- Carries the pitch servo's movement up to a rocker on a small helicopter.
- Two ball centres are 60.6 mm apart in the middle position.
- A nylon ball link holds each ball captive. Its plain hole cuts to an M2 thread and runs from 6 to 13 mm from the ball's centre.
- Push and pull: up to 31 N, when the servo stalls.
- The length must be adjustable by fractions of a millimetre when the controls are set up, and then stay put.
- The way between the links is straight and free.
- Outdoors, often over damp grass.
- Quantity: 1 a year.

With a free straight line between the balls, a plain wire does the job. I cut it from 1.8 mm stainless 304, which needs no coating in damp air, and roll M2 on both ends. Rolling raises the thread from the thinner wire, so nothing is cut away.

The rod is 47 mm long: 60.6 mm less about 7 mm at each ball. Each thread is 7 mm long, of which 6.2 mm sits in the nylon and 0.8 mm is left for adjustment. One turn of a link moves it 0.4 mm, and the thread that the rod forms in the nylon grips it.

Buckling isn't close. Over 61 mm between balls, π² × 193,000 × 0.515 / 61² gives about 264 N against 31 N.

CAD program (FreeCAD, mm):

```python
"""Pitch rod. Wire with M2 rolled on both ends."""

import FreeCAD as App
import Part
from FreeCAD import Vector

HALF_GAP, PLATE_T = 10, 1
SKIN = HALF_GAP + PLATE_T
SERVO_OFFSET = 6
HORN_L, HORN_Z, HORN_T = 12, 9.5, 2.5
SERVO_Y, SERVO_Z = 28, 184  # pitch
BALL_H = 3.5
ROD_SHORT = 7
ROD_D = 1.8
ROD_THREAD = 7
ROCKER_ARM = 12
ROCKER_X = (3, SKIN + HORN_Z + HORN_T)
SWASH_Z, SWASH_BALL_R = 270, 30
FOLLOWER_Z = 291
Z = Vector(0, 0, 1)

POST_Y = SWASH_BALL_R - ROCKER_ARM
ROCKER_Z = 2 * SWASH_Z - FOLLOWER_Z

BALLS = {"pitch horn": Vector(SKIN + HORN_Z + HORN_T + BALL_H, SERVO_Y - HORN_L, SERVO_Z + SERVO_OFFSET),
         "rocker": Vector(ROCKER_X[1] + BALL_H, POST_Y + ROCKER_ARM, ROCKER_Z)}
length = round((BALLS["pitch horn"] - BALLS["rocker"]).Length - 2 * ROD_SHORT)

rod = Part.makeCylinder(ROD_D / 2, length)
threads = [Part.makeCylinder(2 / 2, min(ROD_THREAD, length / 2), Vector(0, 0, z), way)
           for z, way in ((0, Z), (length, -Z))]

result = rod.multiFuse(threads).removeSplitter()
Part.show(result)
```
